A forked hand lever swings through 200 degrees on a fixed lug, and this pin joins the two for good. Distances run from the lug's middle plane. The lug reaches 2.1 mm to each side and has a 3.95 mm hole. The fork's cheeks run from 2.32 to 4.5 mm on each side, with a 3.8 mm hole in the near cheek and a 3.0 mm hole in the far one. The pin goes in from the near side once the fork stands over the lug. It must end flush there, and may stand up to 2 mm proud at the far side. The lug loads it with 159 N across its axis. We need 100,000 a year for bench tools that meet flux and alcohol.

The unequal holes suit a shoulder rivet. Its 3.75 mm body passes through the near cheek and the lug, and its shoulder seats on the inside of the far cheek. A 2.9 mm tail goes on through that cheek and is heat staked into a head 6 mm across and 1.2 mm high. The pin is moulded with this tail straight, since a ready-made head passes neither hole. The tail is 0.1 mm thinner than its hole, so that it slips in, and stands 4.9 mm past the far cheek: the head takes 31.5 mm³ and the gap round the tail 1.0 mm³, and the tail has a section of 6.61 mm². No clip or second piece is needed, and the shoulder keeps the fork from being squeezed onto the lug.

The body has 0.05 mm of play in the near cheek and 0.2 mm in the lug, so the turning happens in the lug. Half the load, 80 N, acts at the middle of each cheek, about 2.4 mm from the centre of its half of the lug. This bends the body to about 36 MPa, and the tail sees about 36 MPa at the shoulder. PA6-GF30 carries both. Gating at the tail lays the fibres along the pin. The flush end has a 0.3 mm chamfer.

The part in CadQuery (millimetres):

```python
"""Hinge pin, as moulded: its straight tail is staked into a head once it is fitted."""

from math import radians, sin, tan
import cadquery as cq

CORE_DRAFT = 0.6
LOAD_ARM = 20
PIN_D = 3.75
PIN_CHAMFER = 0.3
PIN_TAIL_D, PIN_TAIL_OUT = 2.9, 4.9  # slips through the far cheek, and stands out to be heat staked into a head 6 x 1.2
FORK_W = 4.8
LEVER_W = 9
LEG_H = 8
SLOT_LEAN = 25
CORE_SLOPE = tan(radians(CORE_DRAFT))
CHEEK_Y = FORK_W / 2 - (2 * LEG_H - LOAD_ARM * sin(radians(SLOT_LEAN))) * CORE_SLOPE  # the fork's inner faces, at the pin


def pin_body():
    return (
        cq.Workplane("XY", origin=(0, 0, -CHEEK_Y))
        .circle(PIN_D / 2)
        .extrude(LEVER_W / 2 + CHEEK_Y)
        .faces(">Z")
        .edges()
        .chamfer(PIN_CHAMFER)
    )


tail = cq.Workplane("XY").circle(PIN_TAIL_D / 2).extrude(-LEVER_W / 2 - PIN_TAIL_OUT)
pin = pin_body().union(tail)

result = pin
```
